The tipping deck of a small robot rests on four lengthwise beams. This part ties them together at the rear so that the deck can't twist. One is needed a year.

Datum: the deck's centreline, the beams' flat underside, and the part's own cross line.
- No. 8 bolts on each side of the centreline: at 63.5 and 177.8 mm, 6.35 mm ahead of the cross line; at 76.2 and 165.1 mm, 6.35 mm behind it.
- The outer beams have a downward leg whose inner face is 184.15 mm from the centreline, with an inside bend of 1.6 mm radius.
- The inner beams' supports are at 57.15 mm. They are downward legs too, but end 14.5 mm ahead of the cross line; behind that only the beams' flat tops go on.
- A moving link passes below on each side, 62.85 to 65.25 mm from the centreline. Its top edge is 10.2 mm under the beams at 14.3 mm ahead of the cross line, and falls away rearward.
- Worst load: 40 N on the deck's edge, midway between two beams.

The part must cross all four beams in one piece, yet leave room for the link only 10.2 mm below them. A flat strip would fit but bends easily, so I use a very shallow channel with its web against the beams.

It is 1.6 mm aluminium 5052, laser-cut and folded. The flanges reach 7.6 mm down in all, which leaves about 2.6 mm above the link. They have no holes, because at this depth holes would take most of the metal.

The web is 28.6 mm wide, with the 12.7 mm grid in two rows and a staggered row between, so the eight bolts fall on standard holes. Its front flange then stands 0.2 mm behind the inner beams' legs. The length is 364.9 mm. Each end stops 1.7 mm short of the outer beam's leg and so clears its inside bend.

Over the 127 mm between beams, 40 N gives 40 × 127 / 4 = 1270 N mm. The section modulus through two holes is about 44 mm³, so the stress is 29 MPa, against a yield of 193.

The part in build123d (millimetres):

```python
"""Rear rib, drawn upside down: z = 0 is the beams' underside, and z runs down from it. Its flanges are shallow, for the moving links pass under it."""

import math
from build123d import *

P = 12.7  # hole grid
HOLE = 4.6  # square frame hole
DIAMOND = 3.4  # small hole between four frame holes
T = 1.6  # sheet
BEND = 1.6  # inside radius
CORNER = 2.0
CLEAR = 4.4  # clearance and pivot hole for No. 8
TAKE_UP = 4.0
WINDOW_D = 14.0
RIB_TRIM = 1.7
REAR_RIB_HOLES = 29
REAR_RIB_FLANGE = 6.0
Y = Vector(0, 1, 0)
Z = Vector(0, 0, 1)


def row(count, middle=0.0):
    return [middle + (k - (count - 1) / 2) * P for k in range(count)]


def grid(xs, ys):
    return [(x, y) for x in xs for y in ys]


def vex_holes(holes, rows, middle=0.0):
    """The holes of one leg; a leg of two rows has a third, staggered row between them."""
    return grid(row(holes), row(rows, middle)) + (grid(row(holes - 1), [middle]) if rows == 2 else [])


def away_from(points, others, gap=7.0):
    return [p for p in points if all(math.dist(p, q) > gap for q in others)]


def box_outline(x0, y0, x1, y1):
    return [(x0, y0), (x1, y0), (x1, y1), (x0, y1)]


def leg(outline, squares=(), diamonds=(), rounds=(), folds=(), corner=CORNER, round_d=CLEAR, windows=(), window_d=WINDOW_D, slots=()):
    """A flat leg with its holes; a slot takes the place of a square hole. Its corners are rounded, but for those on the lines y = folds."""
    with BuildSketch() as shape:
        Polygon(*outline, align=None)
        if free := [v for v in shape.vertices() if all(abs(v.Y - y) > 1e-6 for y in folds)]:
            fillet(free, corner)
    punches = [(away_from(squares, slots, HOLE), Wire.make_rect(HOLE, HOLE)), (diamonds, Wire.make_rect(DIAMOND, DIAMOND).rotate(Axis.Z, 45)), (rounds, Wire.make_circle(round_d / 2)),
               (windows, Wire.make_circle(window_d / 2)), (slots, Wire.make_rect(HOLE + TAKE_UP, HOLE))]
    return Face(shape.face().outer_wire(), [punch.moved(Pos(*at)) for points, punch in punches for at in points])


def folded(length, web, flanges):
    """A web on z = 0 with flanges folded up along x. Each flange is the y of its inside, the way that its outside lies, and its leg."""
    with BuildPart() as part:
        with BuildSketch(Plane.YZ):
            for y, out, _ in flanges:
                with Locations((y - out * BEND, T + BEND)):
                    Circle(BEND + T)
                    Circle(BEND, mode=Mode.SUBTRACT)
            with Locations(*((y + out * (T - BEND) / 2, (T + BEND) / 2) for y, out, _ in flanges)):
                Rectangle(BEND + T, BEND + T, mode=Mode.INTERSECT)
        extrude(amount=length / 2, both=True)
        extrude(web, amount=T, dir=Z)
        for y, out, flange in flanges:
            extrude(Plane.XZ.offset(-y) * flange, amount=T, dir=Y * out)
    return part.part


def flange(length, depth, squares, rounds=(), outline=None, windows=()):
    return leg(outline or box_outline(-length / 2, T + BEND, length / 2, T + depth), away_from(away_from(squares, rounds), windows, 13), rounds=rounds, folds=[T + BEND], windows=windows)


holes = REAR_RIB_HOLES
rows = 2
trim = RIB_TRIM
side = flange(REAR_RIB_HOLES * P - 2 * RIB_TRIM, REAR_RIB_FLANGE, [])
slots = ()

length, y = holes * P - 2 * trim, rows * P / 2
web = leg(box_outline(-length / 2, BEND - y, length / 2, y - BEND), vex_holes(holes, rows), folds=[BEND - y, y - BEND], slots=slots)
side = side or flange(length, P, vex_holes(holes, 1, T + P / 2))

result = folded(length, web, [(-y, -1, side), (y, 1, side)])
```
